- This pin joins a carrier arm to a slide's joint block in a wafer lift. Positions are along its axis from the centre of the joint's ball.
- Joint block: flat boss at −6, plain 10 mm bore from −6 to −12, then M10 × 1 thread to the outer face at −24.
- Ball: 10 mm bore, from −6 to +6. It must be clamped against the boss and not turn on the pin.
- Arm: its bearing is 22 mm outside. A cover plate with a 19.5 mm opening reaches +8. The arm tilts 5° either way relative to the pin.
- If the bearing fails, the arm must not come off.
- Access for fitting is from the + side only.
- Load across the pin at the ball's centre: 206 N working, 811 N peak.
- Dry cleanroom air. 1,200 a year.

With access from one side, the pin has to locate, clamp and retain in a single piece. I turn it from 303 stainless, with thread, shank and flange in one chucking so that they run true, then mill an 11 mm hexagon for the spanner.

The shank is 10 mm less 0.02 mm. At the boss, 811 N × 6 mm over 98 mm³ bends it to 50 MPa. A 13 mm collar presses on the ball. Tightened to 10 N m, the thread pulls with roughly 5 kN, or 90 MPa in the 8.4 mm undercut behind the thread.

The 27 mm flange is wider than the 22 mm bearing, so it keeps the arm captive. It starts at +10.5, 2.5 mm clear of the cover plate. A 5° tilt takes up about 1.2 mm of that at the rim.

The model, in FreeCAD:

```python
"""Joint pin."""

import math

import FreeCAD as App
import Part
from FreeCAD import Vector

LEAD_IN = 0.3
FIT = 0.02  # play of a located seat, taken off the shaft
CHEEK_OUT = -24
CHEEK_IN = -10
PIN_D = 10
EYE_BALL_W = 12
PIN_PITCH, PIN_SEAT, PIN_RELIEF, PIN_COLLAR_D = 1, 2, (8.4, 1.6), 13  # tightened to 10 N m
PIN_FLANGE_D, PIN_FLANGE_AT, PIN_FLANGE_T, PIN_HEAD_AF, PIN_HEAD_H = 27, 10.5, 2, 11, 5


def turned(profile):
    """Revolves (radius, z) points about Z."""
    points = [Vector(r, 0, z) for r, z in profile]
    section = Part.Face(Part.makePolygon(points + points[:1]))
    return section.revolve(Vector(0, 0, 0), Vector(0, 0, 1), 360)


def joint_pin_profile():
    """From the tip, threaded M10 x 1, to the rim of the flange, (radius, z)."""
    shank_end, shank = CHEEK_IN - PIN_SEAT + PIN_PITCH / 2, (PIN_D - FIT) / 2
    relief_r, relief_end = PIN_RELIEF[0] / 2, shank_end - PIN_RELIEF[1]
    return [(shank - 0.6, CHEEK_OUT), (shank, CHEEK_OUT + 0.6), (shank, relief_end), (relief_r, relief_end), (relief_r, shank_end),
            (shank, shank_end), (shank, EYE_BALL_W / 2), (PIN_COLLAR_D / 2, EYE_BALL_W / 2), (PIN_COLLAR_D / 2, PIN_FLANGE_AT),
            (PIN_FLANGE_D / 2 - LEAD_IN, PIN_FLANGE_AT), (PIN_FLANGE_D / 2, PIN_FLANGE_AT + LEAD_IN), (PIN_FLANGE_D / 2, PIN_FLANGE_AT + PIN_FLANGE_T)]


pin = turned([(0, CHEEK_OUT), *joint_pin_profile(), (0, PIN_FLANGE_AT + PIN_FLANGE_T)])

corner_r = PIN_HEAD_AF / 2 / math.cos(math.pi / 6)
corners = [Vector(corner_r * math.cos(i * math.pi / 3), corner_r * math.sin(i * math.pi / 3), PIN_FLANGE_AT + PIN_FLANGE_T)
           for i in range(6)]
head = Part.Face(Part.makePolygon(corners + corners[:1])).extrude(Vector(0, 0, PIN_HEAD_H))

result = pin.fuse(head).removeSplitter()
Part.show(result)
```
